- Job: hold the four upright guide posts of a sprung, steered drive wheel under a self-driving chassis.
- Datum: the wheel's steering axis and the plate's underside.
- It joins two frame beams whose inner faces lie 399.2 mm to each side. Lengthwise there is room from 409 mm on one side to 329 mm on the other.
- Posts stand at ±170 / ±170 mm. Each has an M20 stud 25 mm long and a 41 mm collar, and must stand square.
- A spring, 66 mm outside and 48 mm inside, pushes up round each post with up to 2.5 kN.
- The wheel pushes sideways at the floor, 466 mm below, with up to 6.4 kN in any direction.
- At full spring travel the steering motor comes within 5 mm of the underside.
- Indoors; 20 a year.

The plate bends between two beams 798 mm apart and has to give four studs a good thread. I cut it from S355, 25.4 mm thick: after a 1 mm spot face, and past the stud's thread relief, about 20 mm of M20 thread engages, one diameter.

The outline is 490 x 798.4 mm, filling the gap between the beams for welding. A 260 mm opening in the middle takes out 10.6 kg. The section left there is 230 mm wide. Two springs on each side make 5.0 kN x 229 mm = 1.15 kN m, or 46 MPa; the push at the floor adds about 4.

Rolled plate isn't quite flat, and any tilt would jam the sliding wheel. So each hole gets a 44 mm spot face, all four milled in one plane. They are far enough from the seams to stay true. The holes are tapped after welding. The underside is otherwise flat, which the steering motor needs.

CAD program (build123d, mm):

```python
"""Post plate."""

from collections import namedtuple
from build123d import *

PITCH = {3: 0.5, 4: 0.7, 5: 0.8, 6: 1, 8: 1.25, 10: 1.5, 12: 1.75, 16: 2, 20: 2.5, 24: 3}  # ISO 261 coarse
CORE = {3: 2.5, 4: 3.3, 5: 4.2, 6: 5, 8: 6.8, 10: 8.5, 12: 10.2, 16: 14, 20: 17.5, 24: 21}
X, Y, Z = Vector(1, 0, 0), Vector(0, 1, 0), Vector(0, 0, 1)
Holes = namedtuple("Holes", "at d depth kind sink pitch", defaults=("through", None, None))  # kind: through, blind, tap, blind tap, ream, blind ream, mark (reamed to its floor); sink: counterbore (d, depth); pitch: if fine


def spot(point, way=Z, across=None):
    """A place whose z points along way."""
    return Plane(point, across or (Y if abs(way.X) > 0.9 else X), way).location


def spots(points, way=Z):
    return [spot(p, way) for p in points]


def corners(a, b):
    return [(i * a, j * b) for i in (-1, 1) for j in (-1, 1)]


POST_PLATE_T = 25.4
BEAM_W = 101.6
SPINE_Y = 450
BAY_Y = SPINE_Y - BEAM_W / 2
GUIDE = 170
CARRIER = 490
GUIDE_SPOTS = corners(GUIDE, GUIDE)
GUIDE_SEAT, PAD_WAY = (44, 1), 260  # the spot face that squares a post; the opening between the posts
POST_PLATE_TAPS = Holes(spots([(*p, 0) for p in GUIDE_SPOTS], -Z), 20, POST_PLATE_T, "tap", GUIDE_SEAT)


def outline(points):
    """A flat face through (x, y) corners."""
    return Face(Wire.make_polygon([Vector(*p) for p in points]))


def hole_depths(h):
    """How deep the full diameter and the drill's shoulder reach."""
    return h.depth, h.depth + {"blind tap": 2 * PITCH.get(h.d, 0), "blind ream": 2}.get(h.kind, 0)


def drill(*patterns):
    for h in patterns:
        full, drilled = hole_depths(h)
        r = {"blind tap": CORE.get(h.d, 0), "blind ream": h.d - 0.2}.get(h.kind, h.d) / 2
        mouth = [(h.sink[0] / 2, 0), (h.sink[0] / 2, -h.sink[1]), (h.d / 2, -h.sink[1])] if h.sink else [(h.d / 2, 0)]
        end = [(r, -full), (r, -drilled), (0, -drilled - 0.6 * r)] if drilled > full else [(0, -full - 0.6 * r * (h.kind in ("blind", "mark")))]
        with Locations(*h.at):
            add(Solid.revolve(outline([(u, 0, v) for u, v in [(0, 0), *mouth, (h.d / 2, -full), *end]]), 360, Axis.Z), mode=Mode.SUBTRACT)


def cut_round(d, points):
    with Locations(*[Vector(*p) for p in points]):
        Circle(d / 2, mode=Mode.SUBTRACT)


with BuildPart() as p:
    with BuildSketch():
        Rectangle(CARRIER, 2 * BAY_Y)
        cut_round(PAD_WAY, [(0, 0)])
    extrude(amount=POST_PLATE_T)
    drill(POST_PLATE_TAPS)

result = p.part
```
